If somebody backs out the stop screw of an indexing table too far, its pistons would overrun. One of them, in a 50 mm cylinder, must then meet a fixed limit on the cylinder's axis. The cylinder is closed by an aluminium plate, 13 mm thick, with a blind hole of 10 mm, 8.5 deep, in the middle. From the plate's inner face, the piston's flat steel end normally stops at 44.9 mm; it must not touch the limit there, but may go no more than 2 mm further. It then pushes with 1,400 N and may arrive with a blow. Air has to flow freely round the part. We need 500 a year, and nothing may work loose inside the cylinder.

Normal running never touches this part, so a plain pin turned from 42CrMo4 is enough. It stands 43.4 mm from the plate, which leaves 1.5 mm to the piston's usual stop and catches it within the 2 mm allowed.

The body is 20 mm across, which leaves a 15 mm gap all round for the air. It sits on a spigot 8 mm long, ground to 10.03 mm and pressed into the 10 mm hole, so no screw can come loose in the cylinder and the hole can stay blind.

The spigot is 0.5 mm shorter than its hole, so the shoulder seats first. The push then spreads over the ring between 10 and 20 mm: 1,400 / 236 = 6 MPa on the aluminium, and the thin floor of the hole carries nothing. The free end has a 1 mm chamfer.

CAD program (FreeCAD, mm):

```python
"""Rear indexing pin."""

import math

import FreeCAD as App
import Part
from FreeCAD import Vector

LEAD = 0.5  # chamfer at fits
SIDE = 270
HALF = SIDE / 2
STATIONS = 12
STEP = 360 / STATIONS
MODULE = 2.5
TEETH = 40
PITCH_R = MODULE * TEETH / 2
RACK_L = 180
RACK_MID = 103
STROKE = math.radians(STEP) * PITCH_R
RACK_BACK = -RACK_MID + STROKE / 2
PIN_D = 20
PIN_SPIGOT = (10, 8)
PIN_TIGHT = 0.03
OVERTRAVEL = 1.5
REAR_PIN_L = HALF - RACK_BACK - RACK_L - OVERTRAVEL


def turned(*profile):
    """A body of revolution about z from (radius, z) corners."""
    points = [Vector(x, 0, z) for x, z in profile]
    face = Part.Face(Part.makePolygon(points + points[:1]))
    return face.revolve(Vector(0, 0, 0), Vector(0, 0, 1), 360)


r, spigot, long = PIN_D / 2, (PIN_SPIGOT[0] + PIN_TIGHT) / 2, PIN_SPIGOT[1]
pin = turned(
    (0, -long),
    (spigot - LEAD, -long),
    (spigot, 1 - long),
    (spigot, 0),
    (r, 0),
    (r, REAR_PIN_L - 1),
    (r - 1, REAR_PIN_L),
    (0, REAR_PIN_L),
)

result = pin
Part.show(result)
```
